Reagent for a plate dispenser stands beside it on the bench in a container that air pressure empties: 55 kPa in use, 100 kPa when the relief valve opens. It must hold at least 200 mL below the neck, bear steam at 121 °C with its cap off, and resist detergent and 70% ethanol. The neck takes a GL45 screw cap (thread 45 × 4 mm) whose 54 mm skirt reaches 20 mm below the rim; under it a flat gasket, 30 mm inside and 41 mm outside, seals on the rim, a 29 mm plug enters by about 4 mm, and a pick-up tube with filter reaches 116 mm down. 300 are needed a year.

Steam and ethanol suit PP, and a hollow body with a narrower neck suits blow moulding.

The pick-up tube sets the height: 122 mm outside leaves the filter a little above the floor. With a 64 mm body that gives about 230 mL below the neck.

The wall is 3.2 mm. At 100 kPa its hoop stress is 0.1 × 30.4 / 3.2 = 0.95 MPa, which is low. The base is the weaker place, since a flat disc bulges: by 0.3 to 1 mm, depending on how firmly the wall holds its edge. So a channel 1.5 mm deep crosses the underside, and the bottle still stands on its two sides. The channel runs the way the mould opens.

The neck is 26 mm tall, so the cap's skirt ends above the shoulder. At the top it turns inwards to a 30 mm opening, which clears the plug and gives the gasket a flat ring 4 mm wide. The outer corners of base, shoulder and neck are rounded, so that the wall does not thin there.

The model, in CadQuery:

```python
"""Bottle."""

import cadquery as cq

BOTTLE_D = 64
BOTTLE_H = 122
BOTTLE_WALL = 3.2
NECK_D = 45
NECK_H = 24
NECK_BORE = 30


def bottle_body(inset):
    r, neck, shoulder = BOTTLE_D / 2 - inset, NECK_D / 2 - inset, BOTTLE_H - NECK_H - 2 - 0.6 * inset
    body = (
        cq.Workplane("XZ")
        .polyline([
            (0, inset),
            (r, inset),
            (r, shoulder - 4),
            (neck, shoulder),
            (neck, BOTTLE_H - inset),
            (0, BOTTLE_H - inset),
        ])
        .close()
        .revolve(360, (0, 0, 0), (0, 1, 0))
    )
    # each rim is a circle centred on the axis at its own height
    for z, radius in [
        (inset, 6 - inset),
        (shoulder - 4, 7 - inset),
        (shoulder, 1 + inset),
        (BOTTLE_H - inset, 3.5 - inset),
    ]:
        body = body.edges(cq.selectors.NearestToPointSelector((0, 0, z))).fillet(radius)

    # room for the base to bulge
    groove = (
        cq.Workplane("YZ")
        .polyline([(22, inset - 0.5), (12, inset + 1.5), (-12, inset + 1.5), (-22, inset - 0.5)])
        .close()
        .extrude(BOTTLE_D, both=True)
    )
    return body.cut(groove)


bottle = bottle_body(0).cut(bottle_body(BOTTLE_WALL))
bottle = bottle.faces(">Z").workplane().hole(NECK_BORE, 5)

# inner edge of the mouth
mouth_z = BOTTLE_H - BOTTLE_WALL
mouth_r = NECK_BORE / 2 + 1
result = bottle.edges(
    cq.selectors.BoxSelector(
        (-mouth_r, -mouth_r, mouth_z - 0.5), (mouth_r, mouth_r, mouth_z + 0.5), boundingbox=True
    )
).fillet(3)
```
